- Carries a wafer gripper's shelf above a deck, from a slide below it. The slide moves 2 mm outward.
- Datum: the foot (z = 0), the gripper's middle (y = 0) and the face towards the wafer (x = 0, positive outward).
- Slide plate: a seat 12 mm wide in x, centred at y = 36, with M4 screws from below at y = 31 and 41.
- Shelf: 42 mm wide, from z = 69 to 79, against the x = 0 face. M4 threads at y = ±8 and 4 mm dowels at y = ±16, all at z = 74.
- The gripper's yoke lies on the shelf, and its back must bear on the same face.
- Room: the deck is lowered over the post by an opening from x = -3 to 35, y = ±53. Another station's post has its near edge at y = -26 by the foot, slanting to y = -35 at z = 107, where its head begins.
- Load: 10.4 N outward, 91 mm above the foot. Wafers are centred to ±0.2 mm.
- Charge drains through to the slide. Cleanroom.
- 300 needed yearly.

The slide is 36 mm to one side of the gripper, so the post is a leg with a head that reaches across, all in one 12 mm thick piece that fills the slide's seat. Milling it in one piece avoids a joint between leg and head.

The leg is 20 mm wide. Under 10.4 N at 91 mm it bends by 10.4 x 91³/(3 x 69,000 x 2,880) = 0.013 mm. The load is 36 mm to one side, so the leg also twists up to the head, by 10.4 x 36 x 61/(26,000 x 7,200) = 0.00012 rad, which adds 0.004 mm at the gripper's middle. Together that is under 0.02 mm, small against the ±0.2 mm allowed.

The head runs from y = -24, which holds the far dowel with 6 mm of metal and stays 7 mm away from the other post. Its top at z = 83 gives the yoke's back 4 mm to bear on above the shelf. A horn beside the yoke rises to z = 95.

Dowel holes are reamed to a free fit, since the dowels sit tight in the shelf. Inside corners have a 10 mm radius. The foot has two M4 threads, 10 mm deep.

Aluminium 6061-T6 keeps the moving mass low, and electroless nickel lets the charge through.

CAD program (build123d, mm):

```python
"""Lower post. The origin is the middle of its foot: the face towards the wafer lies at x = -6, and the gripper's middle at y = -36."""

from build123d import *

HANG = (Align.CENTER, Align.CENTER, Align.MAX)
UP = (0, 0, 1)
DOWN = (0, 0, -1)
RIGHT = (1, 0, 0)
LEFT = (-1, 0, 0)
REAR = (0, 1, 0)
BOTH = (1, -1)
PITCH = {2: 0.4, 2.5: 0.45, 3: 0.5, 4: 0.7, 5: 0.8, 6: 1, 8: 1.25}
CLEAR = {2: 2.4, 2.5: 2.9, 3: 3.4, 4: 4.5, 5: 5.5}
DOWEL_FIT = 0.02  # dowels are tight on one side and free on the other
LEAD_IN = 0.3
BASE_T = 10
FLOOR_T = 10
FLOOR_Z = BASE_T + FLOOR_T
DOWEL_D = 4
DOWEL_FREE = DOWEL_D + DOWEL_FIT
STATION_PITCH = 38
YOKE_Z = 120.5
GROOVE = 1.5
SHELF_T = 10
SHELF_Z = YOKE_Z + GROOVE - SHELF_T
POST_T = 12
POST_W = 20
POST_SCREW_PITCH = 10
SHELF_SCREW_Y = 8
SHELF_DOWEL_Y = 16
POST_THREAD = 10
LOWER_HEAD, LOWER_HORN, POST_CORNER, POST_R = (-24, 104, 126), (23, 138), 8, (10, 6)
GUIDE_Y = 36
GUIDE_H = 16
RAIL_SEAT = 1
POST_SEAT = 1
SLIDE_T = 9
RAIL_Z = FLOOR_Z - RAIL_SEAT
SLIDE_Z = RAIL_Z + GUIDE_H
SLIDE_TOP = SLIDE_Z + SLIDE_T
FOOT_Z = SLIDE_TOP - POST_SEAT


def facing(way, x, y, z):
    """A place whose z axis points that way."""
    return Plane((x, y, z), x_dir=UP if way[2] == 0 else RIGHT, z_dir=way).location


def drill(places, diameter, depth):
    with Locations(*places):
        Cylinder(diameter / 2, depth, align=HANG, mode=Mode.SUBTRACT)


def tap_blind(places, size, depth):
    drill(places, size - PITCH[size], depth + 3 * PITCH[size])
    drill(places, size, depth)


def ream(places, diameter, depth):
    """A fitting hole with a lead-in."""
    drill(places, diameter, depth)
    with Locations(*places):
        Cone(diameter / 2, diameter / 2 + LEAD_IN, LEAD_IN, align=HANG, mode=Mode.SUBTRACT)


def corners(sketch, *points):
    return [sketch.vertices().sort_by_distance((*point, 0))[0] for point in points]


def post(station, head, inside, ties=()):
    """A leg on the slide plate and a head that carries the shelf. Head and holes are given as (y, z) in the machine, where the foot lies at FOOT_Z and the gripper's middle at y = 0."""
    way, shelf = BOTH[station], SHELF_Z + SHELF_T / 2 + station * STATION_PITCH
    with BuildPart() as part:
        with BuildSketch(Plane((0, -way * GUIDE_Y, -FOOT_Z), x_dir=REAR, z_dir=RIGHT)) as outline:
            Polygon((way * (GUIDE_Y - POST_W / 2), FOOT_Z), (way * (GUIDE_Y + POST_W / 2), FOOT_Z), *head, align=None)
            fillet(corners(outline, *inside), POST_R[station])
            with Locations(*[(j * SHELF_SCREW_Y, shelf) for j in BOTH], *ties):
                Circle(CLEAR[4] / 2, mode=Mode.SUBTRACT)
        extrude(amount=POST_T / 2, both=True)
        ream([facing(LEFT, -POST_T / 2, j * SHELF_DOWEL_Y - way * GUIDE_Y, shelf - FOOT_Z) for j in BOTH], DOWEL_FREE, POST_T)
        tap_blind([facing(DOWN, 0, j * POST_SCREW_PITCH / 2, 0) for j in BOTH], 4, POST_THREAD)
    return part.part


inner, outer = GUIDE_Y - POST_W / 2, GUIDE_Y + POST_W / 2
(far, under, top), (horn, horn_top) = LOWER_HEAD, LOWER_HORN

result = post(0, [(outer, horn_top - POST_CORNER), (outer - POST_CORNER, horn_top), (horn, horn_top), (horn, top), (far, top), (far, under), (inner, under)], [(horn, top), (inner, under)])
```
